- This wheel turns the potentiometer that tells a servo where its output stands.
- Datum: lower face of the teeth, z 0, on the potentiometer's axis.
- Potentiometer shaft: 3 mm in diameter with one flat, 2.3 mm across, from a shoulder at z −0.8 to its end at z 2.0. The wheel must not slip or rock on it.
- Driving pinion 6.3 mm away: 16 teeth, module 0.3, 20 degrees, shift +0.2, from z −0.2 to 2.2. The wheel makes 222 degrees for each turn of the pinion. The potentiometer can be slid 0.05 mm either way in its mount to set the mesh, before its nut is tightened.
- A fixed bush ends at z −1.0 below, and a fixed boss hangs down to z 2.4 above.
- Load: the wiper's drag only. Backlash shows up directly as position error.
- Lightly greased. 20,000 a year, pressed on by hand.

The ratio and the 16-tooth pinion call for 26 teeth, with a shift of −0.2 to keep the 6.3 mm centre distance. Only 0.02 mm is taken off the teeth for backlash, because any more would be lost from the reading.

The load is tiny, so acetal does, and it gives enough to be pressed on without splitting. The D bore is 0.08 mm smaller than the shaft, both round and across the flat, which removes all slack. A small chamfer at the bottom leads the shaft in.

The teeth are 2 mm wide and leave 0.4 below the boss. A hub 5.4 mm across and 0.8 high goes down to the shaft's shoulder. It sets the wheel's height and lengthens the grip to 2.8 mm, so the wheel sits square.

Teeth, hub and bore are moulded in one mould half to run true, and three gates fill the web evenly.

CAD program (CadQuery, mm):

```python
"""Feedback wheel."""

import math
import cadquery as cq

LEAD_IN = 0.3  # the bore's chamfer is half of this
FEEDBACK_MESH = (0.3, 16, 26, 0.2, 20, 0.02)  # module, teeth of pinion and wheel, shift (minus on the wheel), pressure angle, backlash; with the play of the driving pinion's pivot it loses 1.4 degrees of the output, inside the servo's dead band
FEEDBACK_H = 2
FEEDBACK_HUB_D, FEEDBACK_HUB_H = 5.4, 0.8
PLASTIC_PRESS = 0.08  # interference of the D bore on the shaft
POT_SHAFT_D = 3
POT_FLAT = 2.3


def toothed(module, teeth, shift, pressure_angle, thinning=0.0, turn=0.0):
    """Involute spur teeth, 2.25 modules deep, with fully rounded roots and the middle of one tooth at the angle turn."""
    alpha, pitch_r, step = math.radians(pressure_angle), module * teeth / 2, 2 * math.pi / teeth
    base_r, tip_r, root_r = pitch_r * math.cos(alpha), pitch_r + module * (1 + shift), pitch_r - module * (1.25 - shift)

    def roll(r):
        return math.acos(min(base_r / r, 1))

    def half_angle(r):
        pitch_half = (math.pi / 2 + 2 * shift * math.tan(alpha) - thinning / module) / teeth
        return pitch_half + math.tan(alpha) - alpha - math.tan(roll(r)) + roll(r)

    def bottom(r):
        """How far down an arc reaches that touches both flanks of a gap at r."""
        gap = step / 2 - half_angle(r)
        return r * (math.cos(roll(r)) - math.sin(gap)) / math.cos(gap + roll(r))

    def at(r, angle):
        return r * math.cos(angle), r * math.sin(angle)

    foot_r = min((root_r + module * k / 200 for k in range(1, 150)), key=lambda r: abs(bottom(r) - root_r))
    radii, foot = [foot_r + (tip_r - foot_r) * f for f in (0, 0.1, 0.2, 0.4, 0.7, 1)], half_angle(foot_r)
    first = math.radians(turn)
    outline = cq.Workplane("XY").moveTo(*at(foot_r, first - foot))
    for k in range(teeth):
        middle = first + k * step
        rising = [at(r, middle - half_angle(r)) for r in radii]
        falling = [at(r, middle + half_angle(r)) for r in reversed(radii)]
        outline = (
            outline.spline(rising[1:], includeCurrent=True)
            .threePointArc(at(tip_r, middle), falling[0])
            .spline(falling[1:], includeCurrent=True)
            .threePointArc(at(root_r, middle + step / 2), at(foot_r, middle + step - foot))
        )
    return outline.close()


def wheel(mesh):
    """A wheel of an even count is turned half a pitch, so that a gap faces its pinion's tooth."""
    return toothed(mesh[0], mesh[2], -mesh[3], mesh[4], mesh[5], 0 if mesh[2] % 2 else 180 / mesh[2])


def d_shaped(z, diameter, left):
    radius, flat = diameter / 2, left - diameter / 2
    half = math.sqrt(radius**2 - flat**2)
    return (
        cq.Workplane("XY", origin=(0, 0, z))
        .moveTo(-half, flat)
        .threePointArc((0, -radius), (half, flat))
        .close()
    )


hub = cq.Workplane("XY").circle(FEEDBACK_HUB_D / 2).extrude(-FEEDBACK_HUB_H)
bore = d_shaped(-FEEDBACK_HUB_H, POT_SHAFT_D - PLASTIC_PRESS, POT_FLAT - PLASTIC_PRESS).extrude(FEEDBACK_HUB_H + FEEDBACK_H)
gear = wheel(FEEDBACK_MESH).extrude(FEEDBACK_H).union(hub).cut(bore)
bore_edges = gear.faces("<Z").val().innerWires()[0].Edges()

result = gear.newObject(bore_edges).chamfer(LEAD_IN / 2)
```
